A robot vacuum's half-ring bumper floats on the chassis rim, and this piece, fixed under the bumper, keeps it from lifting off and brings it back to the middle after a knock. Measured from the bumper's centre at floor level, the bumper offers six ST2.2 screw bosses ending at z 16, on radius 161 at 12, 33, 60, 120, 147 and 168 degrees; the chassis ledge above is flat from radius 148 to 157 about y -6, with its underside at z 16.3 and 2.5 mm thick. Two V-shaped windows in that ledge, at x ±149.3, y 10, point forward and suit a round follower of 4.4 mm; a spring of a few newtons pushes the bumper forward, travel is 3.5 mm back and 2 mm sideways, sills 12 mm high must pass beneath, and 50,000 pieces are made yearly.

Sill height decides the thickness: a flat crescent of 2 mm, from z 14 to 16, leaves 14 mm free. Raised screw heads would spoil that, so the holes are countersunk and the heads lie 0.1 mm inside the face. A chamfer 1.2 mm wide and high along the outer lower edge meets a sill first.

The crescent is 16.6 mm wide in front, where it reaches 2.9 mm under the ledge at rest and further as the bumper moves back. Two pegs of 4.4 mm stand 3.5 mm up, through the ledge and 0.7 beyond it. The spring draws them into the points of the V windows, which centres the bumper without a second spring.

The forces are small, so ABS is enough. With pegs on one side and countersinks on the other, it is injection moulded in a plain two-part tool.

The model, in FreeCAD:

```python
"""Bumper retainer."""

from math import cos, radians, sin, tan
import FreeCAD as App
import Part
from FreeCAD import Vector

DRAFT = 0.75
SMALL_CLEAR = 2.4
SMALL_SUNK_HEAD = 3.8
SEAM = 22
BUMPER_R = 165
BUMPER_Y = 2
BUMPER_LOW = 16
RETAINER_SCREWS = (12, 33, 60, 120, 147, 168)
RETAINER_SCREW_R = 161
PEG = (149.3, 12)
PEG_D = 4.4


def polar(r, angle, x=0, y=0):
    return x + r * cos(radians(angle)), y + r * sin(radians(angle))


def turned(profile, angle=360):
    """Revolves (r, z) corners about an upright axis."""
    points = [Vector(r, 0, z) for r, z in profile]
    section = Part.Face(Part.makePolygon(points + points[:1]))
    return section.revolve(Vector(0, 0, 0), Vector(0, 0, 1), angle)


def countersink(head, spot, face):
    """A 90 degree head 0.1 below the face."""
    r = head / 2 + 0.1
    depth = head / 3
    return Part.makeCone(r, r - depth, depth, Vector(*spot, face))


peg, screws = (PEG[0], PEG[1] - BUMPER_Y), [polar(RETAINER_SCREW_R, a) for a in RETAINER_SCREWS]

retainer = turned([(140, BUMPER_LOW - 2), (BUMPER_R - 1.6, BUMPER_LOW - 2), (BUMPER_R - 0.4, BUMPER_LOW - 0.8), (BUMPER_R - 0.4, BUMPER_LOW), (140, BUMPER_LOW)], 180)
retainer = retainer.cut(Part.makeCylinder(153, SEAM, Vector(0, -5, 0)))

# Round-ended tab running into the ring, with a drafted peg on top
x, y = peg
r = PEG_D / 2
z = BUMPER_LOW - 2
end = Part.Arc(Vector(x, y + r, z), Vector(x - r, y, z), Vector(x, y - r, z)).toShape()
sides = Part.makePolygon([Vector(x, y - r, z), Vector(x + 5, y - r, z), Vector(x + 5, y + r, z), Vector(x, y + r, z)])
tab = Part.Face(Part.Wire([end] + sides.Edges)).extrude(Vector(0, 0, 2))
pin = Part.makeCone(r, r - 3.5 * tan(radians(DRAFT)), 3.5, Vector(x, y, BUMPER_LOW))

tabs = [tab, tab.mirror(Vector(0, 0, 0), Vector(1, 0, 0))]
pins = [pin, pin.mirror(Vector(0, 0, 0), Vector(1, 0, 0))]
retainer = retainer.multiFuse(tabs).removeSplitter()
retainer = retainer.multiFuse(pins).removeSplitter()

for spot in screws:
    retainer = retainer.cut(Part.makeCylinder(SMALL_CLEAR / 2, SEAM, Vector(*spot, 0)))
    retainer = retainer.cut(countersink(SMALL_SUNK_HEAD, spot, BUMPER_LOW - 2))

result = retainer.removeSplitter()
Part.show(result)
```
